This lever closes the front of a hot-swap drive tray, draws the drive into its socket and pushes it out again: 4.5 mm, 25 N. Datum: middle of the tray's front face (x right, y inwards, z up, mm).
- Pivot: 2 mm upright pin at x -46, y 5.3; pocket z ±11.4. A torsion spring round it, 3.9 across, z -8.3 to -3.7, presses on the lever at x -36, y 2.6.
- Cage wall: x -53.65 to -52.85, front edge y 2.7 to 5.4. Openings behind it, to y 12: z -7.2 to -0.4 and 2.4 to 7.6.
- The next tray's light pipes slide past beyond x -54.1, at z -0.5 to 2.5 and 7.5 to 10.5.
- Stops for the open lever: x -41.6, y 12.3 to 17.5, at z ±8.5 to ±11.9.
- Release button: from x 28.7; its hook holds at x 27.3, y 5.
- The drive's cooling air enters through the lever.
- Finger force under 30 N; flame-retardant; 144,000 a year.

The cage wall's front edge serves as a fixed bar, with a tooth of the lever on each side of it. Closing, two claws reach behind the bar from y 5.5 and pull the tray in. Opening, the toe at the plate's left end swings onto the bar's front and has pushed the tray out 4.5 mm at 55 degrees, where the knuckles land on the stops.

The plate runs to x 28.3, 74.3 mm from the pin, while the bar is at most 7.65 mm away. So 25 N at the plug needs 2.6 N at the finger, plus friction and the snap past the button's hook.

The claws, 5.6 and 4 mm high, fit the wall's openings and leave the light pipes 0.5 mm. They are 3.3 mm thick at the root, where 25 N gives about 3 MPa.

Three windows of 15.8 x 17 mm let the air in, and a rim behind them stiffens the 2.6 mm plate. At the right, a ledge overlaps the button's hook by 1 mm.

At this volume it is moulded, in flame-retardant PC-ABS. Slides core the pin's hole, the catch, and the gap between toe and claws.

The model, in FreeCAD:

```python
"""Tray lever. Toe and claws are two teeth astride the wall's front bar. Going in, the toe meets the bar and turns the claws into their seats;
they draw the drive home. Opening, the lever springs out about 20 degrees, and then the toe pushes the drive out of its socket."""

import FreeCAD as App
import Part
from FreeCAD import Vector
from math import acos, atan2, cos, degrees, dist, radians, sin, tan

DRAFT = 0.6
PIN_FREE = 2.2
FACE_Z = 13.4
KNUCKLE_Z = 11
WEB_Y = (17.5, 19)
LEVER_PIN, LEVER_T, LEVER_END, LEVER_SWING = (-46, 5.3), 2.6, 28.3, 55
WINDOW_W, WINDOW_H, WINDOWS_X = 15.8, 17, [-23.3 + 19.7 * i for i in range(3)]
TOE_X, TOE_LAND, NOSE_X = -51.9, 0.2, -51.6
TAIL_L, TAIL_STOP = 9, 4.4  # the open lever's knuckles land on steps in the block
BAR_Y = (2.7, 5.4)
CLAW_X, CLAW_Y, CLAWS_Z = -54.9, (BAR_Y[1] + 0.1, 8.8), ((-6.6, -1), (3, 7))  # one of the next tray's light pipes passes between the claws, the other above them
HOOK_Y = 5
COIL_WIRE, COIL_R, COIL_TURNS, COIL_PITCH, COIL_Z = 0.5, 1.7, 7, 0.55, -8
LEG_TIPS = (LEVER_PIN[0] + 10, LEVER_T + COIL_WIRE / 2), (LEVER_PIN[0] + 11.5, WEB_Y[0] - COIL_WIRE / 2)


def rib(top, x0, x1, z0, z1):
    """A drafted block that stands on the lever's plate and narrows up to y = top."""
    d = (top - LEVER_T) * tan(radians(DRAFT))
    return Part.makeWedge(x0, LEVER_T, z0, z0 + d, x0 + d, x1, top, z1, z1 - d, x1 - d)


def profile(z0, z1, *points):
    """Extrudes an outline in XY from z0 to z1."""
    outline = Part.makePolygon([Vector(px, py, z0) for px, py in points + points[:1]])
    return Part.Face(outline).extrude(Vector(0, 0, z1 - z0))


def leg_angles():
    """Where the lever spring's legs leave its coil."""
    return [degrees(atan2(y - LEVER_PIN[1], x - LEVER_PIN[0])) + s * degrees(acos(COIL_R / dist((x, y), LEVER_PIN))) for s, (x, y) in zip((-1, 1), LEG_TIPS)]


COIL_SWEEP = 360 * COIL_TURNS + (leg_angles()[0] - leg_angles()[1]) % 360
LEGS_Z = COIL_Z, COIL_Z + COIL_PITCH * COIL_SWEEP / 360

(x, y), (front, back) = LEVER_PIN, CLAW_Y
nose = [(TOE_X, 0), (TOE_X, TOE_LAND), (TOE_X + 1.1, 1.4), (NOSE_X, LEVER_T)]
box = WINDOWS_X[0] - WINDOW_W / 2 - 1.8, WINDOWS_X[-1] + WINDOW_W / 2 + 2

lever = profile(-FACE_Z, FACE_Z, *nose, (LEVER_END, LEVER_T), (LEVER_END, 0))
lever = lever.fuse(rib(9, *box, -WINDOW_H / 2 - 1.8, WINDOW_H / 2 + 1.8))
for z0, z1 in ((-KNUCKLE_Z, COIL_Z - 0.3), (0.3 - COIL_Z, KNUCKLE_Z)):
    lever = lever.fuse(rib(y + TAIL_L, NOSE_X, box[0] + 1, z0, z1))
tail = [(x + (TAIL_STOP - v * sin(radians(LEVER_SWING))) / cos(radians(LEVER_SWING)), y + v) for v in (TAIL_L + 1, 3.7)]
lever = lever.cut(profile(-20, 20, *tail, (box[0] + 2, y + 3.7), (box[0] + 2, y + TAIL_L + 1)))

lever = lever.fuse(rib(y + 2.6, x - 3.5, x + 3, LEGS_Z[1] + 0.35, LEGS_Z[1] + 2))  # keeps the spring down
lever = lever.fuse(rib(back, NOSE_X, x - 2.9, COIL_Z - 1, 1 - COIL_Z))
for band in CLAWS_Z:
    lever = lever.fuse(
        profile(*band, (CLAW_X, front), (x - 4, front), (x - 4, back), (NOSE_X - 1, back), (CLAW_X, front + 1.8))
    )
lever = lever.fuse(
    profile(-4, 4, (box[1] - 1, HOOK_Y + 0.1), (LEVER_END, HOOK_Y + 0.1), (LEVER_END, HOOK_Y + 0.9),
            (box[1] - 0.2, 8.4), (box[1] - 1, 8.4))
)  # catch

w, h = WINDOW_W / 2 + 0.1, WINDOW_H / 2 + 0.1
d = (9 - LEVER_T) * tan(radians(DRAFT))
for u in WINDOWS_X:
    lever = lever.cut(Part.makeWedge(u - w + d, LEVER_T, d - h, -h, u - w, u + w - d, 9, h - d, h, u + w))
    lever = lever.cut(Part.makeBox(WINDOW_W, LEVER_T, WINDOW_H, Vector(u - WINDOW_W / 2, 0, -WINDOW_H / 2)))
lever = lever.cut(
    Part.makeBox(WINDOWS_X[-1] - WINDOWS_X[0], 0.8, WINDOW_H, Vector(WINDOWS_X[0], 0, -WINDOW_H / 2))
)
lever = lever.cut(Part.makeBox(12, 0.2, WINDOW_H + 1, Vector(-48, 0, -(WINDOW_H + 1) / 2)))  # seat of the label
lever = lever.cut(Part.makeCylinder(PIN_FREE / 2, 40, Vector(x, y, -20)))

result = lever.removeSplitter()
Part.show(result)
```
